A quadcopter's rotor hangs on this shaft, which has to turn freely at 5,800 rpm and carry 0.64 N of lift upward into the lower of two plain bearings. Both are flanged sintered bushes with 2.0 mm bores, chamfered 0.12 mm at their ends, 9.8 mm apart over their outer faces, with flanges of 5 mm. Above the upper face the shaft fixes a plastic gear whose blind bore is 1.76 mm across and 11.45 mm deep; the gear is pushed on from above until the bore's floor stops it, and 0.3 mm of end play must remain. It goes in from below, before the bearings' carrier is set in the arm; after that, 3 mm is free under the lower face. Indoor and dry outdoor use; 400,000 a year.

Lift pulls the shaft upward, so it needs a shoulder under the lower bush. A retaining ring would be one more part and a groove in a 2 mm shaft. A head does it alone: 3.4 mm across and 0.8 thick, it bears on about 5 mm² of flange at some 0.1 MPa. It takes only 2.4 mm of wire to form, so cold heading makes it quickly and without chips at 400,000 a year.

The journal is 1.96 mm in the 2.0 mm bores and 10.1 mm long, which is the 9.8 mm of bearings plus the 0.3 mm of end play. Above it the shaft steps down to a 1.8 mm knurl, 11.45 mm long, which presses into the gear's 1.76 mm bore and meets its floor. A tapered tip leads it in.

Stainless 420 can be hardened, and the journal is then ground, so that it wears slowly in the bushes.

CAD program (build123d, mm):

```python
"""Rotor shaft, head down. z = 0 is the face of the head that bears on the lower bush, 0.15 mm below it when the end play is shared. The knurl is drawn plain."""

from build123d import *

ARM_SEAM_Z = 29
TOWER_Z = 20
BUSH_FLANGE_T = 0.4
END_PLAY = 0.15  # at each end, with the gear pressed on until the shaft meets the floor of its bore
JOURNAL_D, KNURL_D, SHAFT_HEAD_D, SHAFT_HEAD_T, SHAFT_TOP_Z = 1.96, 1.8, 3.4, 0.8, 41
SHAFT_Z = TOWER_Z - BUSH_FLANGE_T - END_PLAY
GEAR_Z = ARM_SEAM_Z + BUSH_FLANGE_T + END_PLAY


def shaft_profile(journal_d):
    r, k, h = journal_d / 2, KNURL_D / 2, SHAFT_HEAD_D / 2
    shoulder, top = GEAR_Z - SHAFT_Z, SHAFT_TOP_Z - SHAFT_Z
    return [(0, -SHAFT_HEAD_T), (h - 0.2, -SHAFT_HEAD_T), (h, 0.2 - SHAFT_HEAD_T), (h, 0), (r, 0), (r, shoulder - 0.1), (k, shoulder + 0.1), (k, top - 0.3), (k - 0.2, top), (0, top)]


with BuildPart() as shaft:
    with BuildSketch(Plane.XZ):
        Polygon(*shaft_profile(JOURNAL_D), align=None)
    revolve(axis=Axis.Z)

result = shaft.part
```
